If a user overfills the chiller's open bath, or liquid drains back from the equipment, the surplus must leave before it reaches the rim. This part leads it from the bath's rear wall down into a hose.

Datum: the rear wall's outer face, on the axis of its 12.9 mm hole. The axis is 11.5 mm below the rim and 228.5 mm above the bath's floor.
- Bath: 150 × 150 mm inside, stainless 304, wall 1.21 mm. Up to the overflow's lip it must measure 5 L, the cooling coil's 0.25 L included, and nothing may stand out inside.
- Foam, 20 mm thick, covers the wall.
- Hose: silicone, 12 mm bore, 18 mm outside. It hangs upright, 45.8 mm behind the wall, and covers the part's last 18 mm, down to 48 mm below the datum.
- A clamp lies 10.1 mm above the datum, from 29.8 mm behind the wall onward. Lagged hoses leave 26 mm of width.
- Gravity flow of water and glycol, -20 to 20 °C.
- 1,000 a year.

The lower edge of the bore is the weir, so the tube's section sets the level. With 12.7 mm outside and a 1.5 mm wall the bore is 9.7 mm, and its lip lies 11.5 + 4.85 = 16.3 mm under the rim. Below that the bath holds 150 × 150 × 223.6 mm = 5.0 L.

The same 12.7 mm suits the hose, which stretches by 0.7 mm over the plain end. Hardly any pressure acts here, so a clip holds it without a bead, and no separate hose tail has to be made and welded on.

I bend it from stainless 304 tube, which welds to the wall. The inner end is flush with the wall's inside.

The single bend has a radius of 25.4 mm, two diameters. It begins 20.4 mm behind the wall, just clear of the foam. After it 22.6 mm of straight tube remain, more than the 18 mm that the hose covers. Level at first and then straight down, the pipe has no low point where liquid could stand.

The part in OpenSCAD (millimetres):

```openscad
// Overflow pipe. The origin is the middle of its inner end, on the wall's inside: 1.21 mm in from the datum. Y points away from the bath, Z up.

$fn = 96;

PANEL_T = 1.21;
TANK_Y = 2;
TANK_HALF = 75;
TANK_OUT = TANK_HALF + PANEL_T;
TANK_BACK = TANK_Y + TANK_OUT;
BARB_D = 12.7;
SPILL = [0, 515];  // the pipe's axis, across and up in the cabinet; the lip, 4.85 lower, is at the tank's 5 litres and 16 under the rim
SPILL_WALL = 1.5;
SPILL_Y = 124;
SPILL_FOOT = 467;

d = BARB_D;
bore = BARB_D - 2 * SPILL_WALL;
radius = 2 * BARB_D;
reach = SPILL_Y - (TANK_BACK - PANEL_T);  // from the inside of the tank's wall to the drop's axis
drop = SPILL[1] - SPILL_FOOT;
eps = 0.01;

// The run with a rounded corner, from its own start; extra lengthens both ends.
module rod(d, extra = 0) {
    translate([0, -extra, 0])
        rotate([-90, 0, 0])
            cylinder(d = d, h = reach - radius + extra + eps);

    translate([0, reach - radius, -radius])
        rotate([90, 0, 90])
            rotate_extrude(angle = 90)
                translate([radius, 0])
                    circle(d = d);

    translate([0, reach, -drop - extra])
        cylinder(d = d, h = drop - radius + extra + eps);
}

module pipe(d, bore) {
    difference() {
        rod(d);
        rod(bore, extra = 1);
    }
}

pipe(d, bore);
```
